The piston of an electric cylinder needs a replaceable guide ring, so that aluminium never rubs on aluminium. The ring sits in a groove on the piston with a floor 32.95 mm across and 6.1 mm wide. From the groove's front wall as zero, the rear wall at 6.1 mm is a low lip, 34.4 mm across, with a ramp behind it; the ring goes on over that lip, by hand.

It runs in an anodised bore of 36 H7, lightly greased, over 75 mm at up to 60 mm/s. Three slots 8.3 mm wide run the bore's whole length, one on each side and one underneath. Together with a bush further forward it keeps the rod straight, so play in the bore should be about 0.05 mm. When someone leans on the rod the ring carries up to 890 N sideways. Expect 5 to 60 °C inside. Quantity: 2,000 a year.

Acetal slides well on anodised aluminium with little grease and holds a turned size, which matters with only 0.05 mm of play. At 2,000 a year it is turned from tube and slit on the mill.

The outside is 35.95 mm and the wall 1.5 mm, so the ring lies on the groove's floor and passes side load straight into the piston. At 6 mm wide it nearly fills the groove. Its chamfers leave 5.4 mm to bear on the bore, and pressed against a side with a slot, 890 N gives 890 / ((36 - 8.3) x 5.4) = 6 MPa, about a tenth of acetal's yield strength.

A 2.5 mm split lets it open over the lip. Bending from 34.4 to 35.9 mm mean diameter strains it by about 1.5 x (1/34.4 - 1/35.9) = 0.2 %, so it springs back. The split also takes the ring's growth when warm, about half a millimetre round the circumference for 40 K, which would otherwise jam it in the bore. The outer edges are chamfered 0.3 mm for entry.

CAD program (OpenSCAD, mm):

```openscad
// Wear band. A ring split on +x, which lies on the floor of its groove.

$fn = 192;

eps = 0.01;

EDGE = 0.3;  // broken edges
BORE_D = 36;  // H7: the bore that the ring slides in
BAND_D = BORE_D - 0.05;
BAND_T = 1.5;
BAND_W = 6;
BAND_SPLIT = 2.5;
BAND_GROOVE_D = BAND_D - 2 * BAND_T;

module band() {
    difference() {
        rotate_extrude()
            polygon([
                [BAND_GROOVE_D / 2, 0],
                [BAND_D / 2 - EDGE, 0],
                [BAND_D / 2, EDGE],
                [BAND_D / 2, BAND_W - EDGE],
                [BAND_D / 2 - EDGE, BAND_W],
                [BAND_GROOVE_D / 2, BAND_W]
            ]);
        translate([0, -BAND_SPLIT / 2, -eps])
            cube([BAND_D, BAND_SPLIT, BAND_W + 2 * eps]);
    }
}

band();
```
